Outer half of a toy robot's left shin. Thigh and foot are links in a chain that swings about 8° at the knee and 4° at the ankle. Places are (back, down) from the knee axis; the seam is the leg's middle plane.

1. Knee at (0, 0): the thigh's knuckle, radius 10 with a lobe of radius 5.2 about (6.3, 7), fills 9 mm beside the seam and has a bore for a 5 mm pivot that may widen outward by 0.6° a side.
2. Ankle at (18, 57): the foot's tongue fills 12.5 mm and has the same kind of bore.
3. The inner half has sockets for 5 mm screw posts: at the knee and at (−8.3, 51) they end 1.2 inside the seam, at the ankle 4 outside it. Screws are 2.3 x 8 tapping, driven from the inner side.
4. A link's 4 mm pin, fixed to the inner half at (14.5, 10), needs its tip held; the tip ends at the seam, the link 1.35 inside it.
5. A 30 N pull forward or back at the foot, applied down at the sole, puts about 240 N on that pin.
6. No screws or wires may show outside; two motor leads pass through. So does a second link, 3.9 thick and 6.6 wide with 7.6 mm eyes, from (6.3, 7) to (7, 59), its middle 3.3 outside the seam.

100,000 a year.

Three posts have to stand here for the screws, and two of them lie exactly on the knee and ankle axes. So those posts are the pivots, and no separate pins are needed.

They are 5 mm at the tip, widen outward by 0.6° for the mould, and have 1.8 mm pilots. Each ends where the inner half's socket takes it. Outside, round caps close the shell over both, so no screw shows.

The shell is an ABS moulding with 1.7 mm walls, drawn outward from the seam. Its mouths are 9.3 mm deep at the knee and 12.8 mm at the ankle, 0.3 mm clear of knuckle and tongue, and their edges lean 3° where the mould halves shut on each other. The leads and the second link run through the hollow between them. Left solid, the block on the calf would be up to 4.3 mm thick, and would sink and slow each shot. So it is cored out from the seam to 1.7 mm walls, 2.1 under its raised panel.

A 6 mm boss reaches 1.2 mm past the seam with a socket for the pin's tip. The 240 N is then shared by both sides of the link instead of bending the pin from one.

Alone, the boss wouldn't hold its share. It is a tube that stands some 16 mm off the outer wall, and 120 N on that lever would bend its 22 mm³ section at 87 MPa, while ABS yields near 40. So a rib stands under it, 12 mm deep, from the outer wall to the seam. It is 1.2 mm thick at the wall, half of the wall and panel behind it, and thins to 0.9 at the seam for the mould. Boss and rib together have a section of 85 mm³, which brings the stress down to about 23 MPa. The designer of the inner half is asked for a like rib under the pin's shoulder, 1.2 mm thick and 12 mm deep, from the wall to the shoulder's face, so that each side takes its half.

CAD program (FreeCAD, mm):

```python
"""Left shin outer. x = 0 is the seam and x grows outward; places are (y, z), back and up from the floor, with the knee axis at (-4, 97)."""

import math
import FreeCAD as App
import Part
from FreeCAD import Vector

WALL = 1.7
DRAFT, BOSS_DRAFT = 1.0, 0.6  # degrees
SHUT_OFF = 3  # degrees, on the edges of openings, where cavity and core shut on each other
PLAY = 0.15  # a side, where mouldings nest or turn in each other
LEAD_IN = 0.4  # on the end of each peg, pin and post
GROOVE, GROOVE_DEPTH = 0.6, 0.35  # panel lines
FAR = 45  # clear of any shell, measured from its seam
PILOT, PILOT_DEPTH = 1.8, 17
POST_D = 5
SPIGOT = 1.2  # how far the post enters its seat
KNEE = (-4, 97)
ANKLE = (14, 40)
THIGH_LINK_LOW = (10.5, 87)
LINK_T = 3.9
LINK_PIN = 4
PIVOT_PLAY = 0.1  # across, in every eye and pivot of the legs: their core pins are ground to 0.01
THIGH_LINK_X = -3.3
LINK_RIB = (10.05, 10.95, 72, 84.5)  # under the boss for the pin's tip, clear of its socket; it bears 120 N there
KNEE_TONGUE = 9
KNEE_R = 10
SHIN_ROWS = [(30, -27, 25, 21.5, 9.5, -5, 16, 9), (48, -19.3, 22.7, 19.4, 6.5, -7, 14, 10), (70, -20.5, 19.8, 18.6, 6.5, -8, 11.5, 11), (101, -22, 15.6, 17.6, 6.5, -9, 8.5, 12)]
SHIN_BLENDS = (4.5, 4, 1.5, 1.5)
SHIN_SIDE = [(-32, 42), (-5, 34.5), (30, 34.5), (30, 89), (8.5, 97.5), (6, 89.5), (-13.5, 89.5), (-32, 79)]
SHIN_TOP_MOUTH = [(-15.3, 110), (-15.3, 86), (11.6, 86), (11.6, 110)]
SHIN_LOW_MOUTH = [(-15.5, 28), (30, 28), (30, 37.6), (17, 37.6), (17, 41), (-15.5, 41)]
SHIN_SCALLOP_R, SHIN_SCALLOP_X = 12.3, 14
KNEE_DISC = [(10.2, 9.3), (10, 14.3), (7, 17.6), (5.2, 17.6), (4.6, 16.8)]  # (radius, x), ending on its sunk face
ANKLE_DISC = [(8.3, 8), (8, 22.3), (6.8, 24), (5, 24), (4.5, 23.2)]
SHIN_SCREW, ANKLE_MEET = (-12.3, 46), 4
SHIN_PLATES = [[(-11, 80), (-8, 82.5), (-2, 79), (-2, 72.5), (-8.5, 70), (-11, 72.5)], [(3.5, 63), (30, 63), (30, 86), (9, 86), (3.5, 80)]]
SHIN_FLARE, SHIN_FLARE_T = [(-1, 30), (12.5, 30), (9.5, 42), (5.5, 50), (-1, 50.2)], 1  # (x, z) on the front of its hem
SHIN_LINE = [(0, 76), (0, 52), (5, 49)]
CALF_LINES, CALF_PANEL = [76.5, 68.5], [(-1, 44.5), (3.4, 44.5), (2.4, 52.5), (-1, 52.5)]  # across the back; (x, z) on its block
CALF_ROWS = [(40, 15, 24, 7.5, 5, 17, 22.5, 6), (43, 15, 25.6, 7, 5, 17, 23, 5.2), (54, 15, 24, 5.5, 4, 17, 21.5, 4), (57, 15, 21.5, 5.5, 4, 17, 20, 4)]
CALF_ROOM = [(39.8, 17, 21.9, 5.7, 4, 18, 21, 5), (43.3, 17, 23.8, 5.3, 4, 18, 22.4, 4.3), (53.3, 17, 22.4, 3.9, 3, 18, 21.1, 3.1), (56.5, 17, 19.7, 3.8, 3, 18, 19, 3.1)]  # cores out the block to the wall's thickness
ANKLE_TONGUE = 12.5


def spot(axis, level, u, v):
    """The point (u, v) of a plane across axis: (y, z) across x, (x, z) across y, (x, y) across z."""
    return Vector(*{"x": (level, u, v), "y": (u, level, v), "z": (u, v, level)}[axis])


def slope(degrees):
    return math.tan(math.radians(degrees))


def oblong(u0, u1, v0, v1):
    return [(u0, v0), (u1, v0), (u1, v1), (u0, v1)]


def mitre(a, b, c, by):
    """The corner b of the path a, b, c, moved to its left."""
    normals = [((p[1] - q[1]) / math.dist(p, q), (q[0] - p[0]) / math.dist(p, q)) for p, q in ((a, b), (b, c)) if p != q]
    (u0, v0), (u1, v1) = normals[0], normals[-1]
    k = by / (1 + u0 * u1 + v0 * v1)
    return b[0] + (u0 + u1) * k, b[1] + (v0 + v1) * k


def grown(points, by):
    area = sum(p[0] * q[1] - q[0] * p[1] for p, q in zip(points, points[1:] + points[:1]))
    return [mitre(*corner, -by if area > 0 else by) for corner in zip(points[-1:] + points, points, points[1:] + points[:1])]


def stripe(path, width=GROOVE):
    """The outline of a band along a path."""
    bends = list(zip(path[:1] + path, path, path[1:] + path[-1:]))
    return [mitre(*bend, width / 2) for bend in bends] + [mitre(*bend, -width / 2) for bend in reversed(bends)]


def polygon(points, axis, level):
    corners = [spot(axis, level, *p) for p in points]
    return Part.makePolygon(corners + corners[:1])


def prism(points, axis, start, end, draft=0.0):
    """An outline extruded from start to end, narrowing by the draft."""
    if draft:
        narrowed = grown(points, -abs(end - start) * slope(draft))
        return Part.makeLoft([polygon(points, axis, start), polygon(narrowed, axis, end)], True, True)
    return Part.Face(polygon(points, axis, start)).extrude(spot(axis, end - start, 0, 0))


def rod(d, at, start, end, draft=0.0):
    """A round along x, of diameter d at start, narrowing by the draft."""
    base, length = Vector(start, *at), end - start
    if draft:
        return Part.makeCone(d / 2, d / 2 - length * slope(draft), length, base, Vector(1, 0, 0))
    return Part.makeCylinder(d / 2, length, base, Vector(1, 0, 0))


def turned(profile, at):
    """A profile of (radius, x) revolved about the x direction through at."""
    y, z = at
    angle = -1.4  # starts low, where the ankle's room is cut off
    outline = [(y + r * math.cos(angle), z + r * math.sin(angle), x) for r, x in profile]
    corners = [Vector(x, v, w) for v, w, x in outline]
    face = Part.Face(Part.makePolygon(corners + corners[:1]))
    return face.revolve(Vector(0, y, z), Vector(1, 0, 0), 360)


def stud(d, at, root, tip):
    """A round that is d across at its tip, has a lead-in there, and grows toward its root by the draft."""
    way, r = math.copysign(1, tip - root), d / 2
    swell = (abs(tip - root) * slope(BOSS_DRAFT), LEAD_IN * slope(BOSS_DRAFT))
    return turned([(0, root), (r + swell[0], root), (r + swell[1], tip - way * LEAD_IN), (r - LEAD_IN * slope(30), tip), (0, tip)], at)


def trim(points, grow):
    """A shell's outline along its pull, from the seam outward; a room (grow < 0) reaches past the seam."""
    return prism(grown(points, grow), "x", -1 if grow < 0 else 0, FAR, DRAFT)


def mouth(points, depth):
    """An opening that reaches the seam. The mould shuts on its edges, so they lean; it is true to size at half its depth."""
    return prism(grown(points, (depth / 2 + 1) * slope(SHUT_OFF)), "x", -1, depth, SHUT_OFF)


def blended(points, reaches):
    """A closed outline through points, each rounded off as far as its reach."""
    ends = [[at + (other - at) * min(reach / (other - at).Length, 0.45) for other in (before, after)]
            for before, at, after, reach in zip(points[-1:] + points, points, points[1:] + points[:1], reaches)]
    edges = []
    for at, (start, end), (onward, _), reach in zip(points, ends, ends[1:] + ends[:1], reaches):
        if reach:
            curve = Part.BezierCurve()
            curve.setPoles([start, at, end])
            edges.append(curve.toShape())
        edges.append(Part.LineSegment(end, onward).toShape())
    return Part.Wire(edges)


def faceted(rows, grow, blends=(0, 0, 0, 0)):
    """Half of an eight-sided body on one side of x = 0, with a blend on each of its four long edges.
    Rows: level, low, high, width, flat at low, corner at low, corner at high, flat at high."""
    wires, past = [], 4
    for k, (level, low, high, width, low_flat, low_corner, high_corner, high_flat) in enumerate(rows):
        points = [(-past, low - (low_flat + past) * slope(DRAFT)), (low_flat, low), (width, low_corner),
                  (width, high_corner), (high_flat, high), (-past, high + (high_flat + past) * slope(DRAFT))]
        level += grow * ((k == len(rows) - 1) - (k == 0))
        wires.append(blended([spot("z", level, u, v) for u, v in grown(points, grow)], (0, *blends, 0)))
    return Part.makeLoft(wires, True, True)


def tapered(points, draft):
    """An outline drawn out from the seam, true to size about where it meets a shell."""
    return prism(grown(points, 14 * slope(draft)), "x", -0.5 if draft < 0 else 0, 36, draft)


def panels(body, outlines):
    """Raised panels: what the outlines cut out of a body that is grown by their height."""
    return [solid for points in outlines for solid in body.common(tapered(points, BOSS_DRAFT)).Solids]


def recesses(body, outlines):
    """Sunk panels and lines: what lies within the outlines, outside a body that is shrunk by their depth."""
    return [solid for points in outlines for solid in tapered(points, -BOSS_DRAFT).cut(body).Solids]


def half_of(shape):
    """What lies on the outer side of the seam."""
    return shape.common(Part.makeBox(200, 800, 800, Vector(0, -400, -400)))


def screw_post(at, meet):
    """The boss that a screw cuts into: its end lies at meet, its root to the side."""
    return stud(POST_D, at, FAR, meet).cut(rod(PILOT, at, meet, meet + PILOT_DEPTH, BOSS_DRAFT))


def link_pin(at, middle):
    """A shoulder beside a link's eye, with the socket for the pin's tip."""
    face = middle + LINK_T / 2 + PLAY
    shoulder = rod(LINK_PIN + 2, at, face, FAR, -BOSS_DRAFT)
    return shoulder.cut(rod(LINK_PIN + PIVOT_PLAY / 2, at, face, FAR, BOSS_DRAFT))


def disc(profile, at, grow, seam):
    """A hub cap with a sunk face; its room is open toward the seam."""
    outline = grown([(-5, profile[0][1]), *profile, (-5, profile[-1][1])], grow)[1:-1]
    if grow < 0:
        outline = [(outline[0][0] + 0.25, seam), outline[1], (outline[2][0], profile[-1][1] + grow)]
    return turned([(0, outline[0][1]), *outline, (0, outline[-1][1])], at)


def shin_shell(grow=0.0):
    limb = faceted(SHIN_ROWS, grow, SHIN_BLENDS).common(trim(SHIN_SIDE, grow))
    return limb.cut(rod(2 * (SHIN_SCALLOP_R - grow), KNEE, SHIN_SCALLOP_X + grow, FAR, -8))


def shin_body(grow=0.0):
    ankle = disc(ANKLE_DISC, ANKLE, grow, 3)
    if grow < 0:  # the cap's room ends at the hem, like the shell's
        ankle = ankle.common(trim(SHIN_SIDE, grow))
    return shin_shell(grow).fuse([disc(KNEE_DISC, KNEE, grow, 5), ankle])


SHIN_SCREWS = [(KNEE, -SPIGOT), (ANKLE, ANKLE_MEET), (SHIN_SCREW, -SPIGOT)]


def make_left_shin_outer():
    inside = [screw_post(at, meet) for at, meet in SHIN_SCREWS]
    inside.append(link_pin(THIGH_LINK_LOW, THIGH_LINK_X))
    inside.append(prism(oblong(*LINK_RIB), "x", 0, FAR, -BOSS_DRAFT))  # ties the boss to the wall

    half = shin_body()
    half = half.fuse(panels(shin_shell(0.7), SHIN_PLATES))
    half = half.fuse(half_of(faceted(CALF_ROWS, 0)))
    half = half.fuse(faceted(CALF_ROWS, 0.4).common(half_of(prism(CALF_PANEL, "y", 23, FAR))))
    half = half.cut(recesses(shin_shell(0.7 - GROOVE_DEPTH), [stripe([(8, z), (30, z)]) for z in CALF_LINES]))
    flare = faceted(SHIN_ROWS, SHIN_FLARE_T, SHIN_BLENDS).common(trim(SHIN_SIDE, 0))
    half = half.fuse(flare.common(prism(SHIN_FLARE, "y", -15, -FAR)))
    half = half.cut(recesses(shin_shell(-GROOVE_DEPTH), [stripe(SHIN_LINE)]))
    half = half.cut([mouth(SHIN_TOP_MOUTH, KNEE_TONGUE + 0.3), mouth(SHIN_LOW_MOUTH, ANKLE_TONGUE + 0.3)])
    half = half.cut(shin_body(-WALL))
    half = half.cut(faceted(CALF_ROOM, 0))

    # bosses end within the wall, and may stand over the seam
    over_seam = Part.makeBox(10, 100, 100, Vector(-10, -50, 20))
    reach = shin_body(-WALL / 2).fuse([rod(2 * KNEE_R - 6, KNEE, -0.5, 12), over_seam])
    half = half.fuse([feature.common(reach) for feature in inside])

    # a button in the middle of each cap
    half = half.fuse([rod(4.5, at, cap[-1][1], cap[-1][1] + 0.6, 30) for at, cap in ((KNEE, KNEE_DISC), (ANKLE, ANKLE_DISC))])
    return half.removeSplitter()


result = make_left_shin_outer()
Part.show(result)
```
